- Closes one end of a drilled air passage in an aluminium gripper body.
- Datum: the mouth of its seat, flush with the body's end face. The seat is 4.2 mm in diameter and 3.2 mm deep, with a 0.3 mm chamfer at 45° round its mouth, and the passage goes on from its floor at 3.3 mm diameter.
- After fitting, a flat end plate is screwed over the mouth and must lie fully on the body.
- Dry air at up to 7 bar, 5 to 70 °C, with no leak to the outside.
- A fitter may need to take it out to clean the passage.
- 1,000 a year.

Air pushes the plug out with only 0.7 x π/4 x 4.2² = 9.7 N, and the end plate already covers the seat. The plug needs no thread or press fit to hold it, only a seal.

It is a brass pin, turned, grooved, drilled, tapped and parted off in one chucking. At 4.15 mm diameter it slips into the seat. At 3 mm long it lies 0.2 mm short of the seat's depth, so it cannot hold the end plate off the body.

A groove 1.4 mm wide with a 2.6 mm root takes a 2.5 x 1 O-ring. The 0.8 mm left between root and seat squeezes the cord by 20 %. A land of 0.8 mm stands on each side of the groove, and a 0.2 mm chamfer leads the inner end in.

The plug lies within its seat, so a plain outer face would give the fitter nothing to pull it out by. That face has a blind M1.6 thread 1.2 mm deep, in a 1.25 mm hole drilled 2 mm deep: with the end plate off, a screw draws the plug. This leaves 0.5 mm of brass between thread and groove and 0.77 mm beyond the drill's point, so the plug stays tight. With the outer face at the front of the bar, it is still made in one chucking.

CAD program (OpenSCAD, mm):

```openscad
// Gallery plug. Along -Z from the face that lies on the end plate.

$fn = 96;
eps = 0.01;

PLUG_SEAT = 4.2;
PLUG_D = PLUG_SEAT - 0.05;
PLUG_L = 3;
PLUG_LAND = 0.8;
PLUG_LEAD = 0.2;
PLUG_GROOVE_D = 2.6;  // 20 % squeeze
PLUG_GROOVE_W = 1.4;
DRAW_SCREW = 1.6;  // M1.6, for the screw that draws the plug
DRAW_THREAD = 1.2;
DRAW_DRILL = 1.25;  // blind; 140 degree point
DRAW_DRILLED = 2;
DRAW_POINT = 0.23;


// Round a turned piece, from height start upward.
module outside_groove(root, start, width) {
    rotate_extrude()
        translate([root / 2, start])
            square([root, width]);
}


// Blind hole with its drill point, widened for the thread.
module draw_hole() {
    rotate_extrude()
        polygon([
            [0, -DRAW_DRILLED - DRAW_POINT],
            [DRAW_DRILL / 2, -DRAW_DRILLED],
            [DRAW_DRILL / 2, -DRAW_THREAD],
            [DRAW_SCREW / 2, -DRAW_THREAD],
            [DRAW_SCREW / 2, eps],
            [0, eps]
        ]);
}


module plug() {
    difference() {
        rotate_extrude()
            polygon([
                [0, -PLUG_L],
                [PLUG_D / 2 - PLUG_LEAD, -PLUG_L],
                [PLUG_D / 2, -PLUG_L + PLUG_LEAD],
                [PLUG_D / 2, 0],
                [0, 0]
            ]);
        outside_groove(PLUG_GROOVE_D, -PLUG_LAND - PLUG_GROOVE_W, PLUG_GROOVE_W);
        draw_hole();
    }
}

plug();
```
